Behind the window in a robot's flat face a black lens drum of 50 mm radius tilts by 15 degrees each way, and the wedge-shaped room between face and drum has to be closed against view and drizzle without touching the drum. Measured from the tilt axis and square to the face, the ABS face's inner side lies 52.4 mm in front; its window is 78 mm wide and 66 high, with 16 mm corners. The face leans forward by 1.8 degrees toward its top, and the window is cut level with the axis, so that its centre, measured the same way, lies 1.6 mm above the axis. The face is fitted from below, past the drum already in place, so the closure comes as two pieces that meet at the axis's height. Each robot takes a pair, 600 pieces a year, and they bear no load.

Since the face rises past the drum, a full ring would catch on it. With the joint at mid-height, the two pieces can be equal halves: the lower one is bonded to the face beforehand, and the upper one follows once the face is in place. Turned over, the same piece serves as either.

Its inner edge has the window's size and corners, but a window cut level with the axis sits 1.6 mm too high for it. The upper half then shows in the window by that much, and the lower half leaves a step behind the sill, from which drizzle can run to the gap at the drum. The frame can't be moved up, since it would touch the drum, and moving only its opening would make the halves unequal. I therefore ask the face's designer to cut the window 1.6 mm lower, so that its edge lies flush with the frame's. Outside, the whole frame is 94 × 75 mm, which then gives 8 mm of bonding width at the sides and 4.5 at top and bottom; with the window level with the axis, only 2.9 are left at the top. The back is hollowed to a radius of 50.5 mm about the tilt axis, so the gap to the drum is 0.5 mm at any tilt. The frame is thus under 2 mm thick at mid-height, and up to 16.5 mm deep at its outer edge.

Such a shape would need a mould for a few hundred small, unloaded pieces. I print it in ABS instead, lying on its flat face, which is also the face to be bonded.

The part in CadQuery (millimetres):

```python
"""Face shroud. Half of a frame behind the aperture, which closes the room between the flat face and the drum. The origin lies on the tilt axis."""

import cadquery as cq

BOND = 0.1  # glue line
APERTURE = (78, 66, 16)
MASK_R = 50
SHROUD, SHROUD_X, SHROUD_GAP = (94, 75, 0.5), (-52.3, -35.8), 0.5

depth = SHROUD_X[1] - SHROUD_X[0]
face = cq.Workplane("YZ", origin=(SHROUD_X[0], 0, 0))

aperture = face.rect(*APERTURE[:2]).extrude(depth).edges("|X").fillet(APERTURE[2])
drum = cq.Workplane("XZ").circle(MASK_R + SHROUD_GAP).extrude(SHROUD[0], both=True)
upper_half = cq.Workplane("XY", origin=(0, 0, BOND)).rect(200, 200).extrude(SHROUD[1])

shroud = (
    face.rect(*SHROUD[:2])
    .extrude(depth)
    .edges("|X")
    .fillet(SHROUD[2])
    .cut(aperture)
    .intersect(upper_half)
    .cut(drum)
)

result = shroud
```
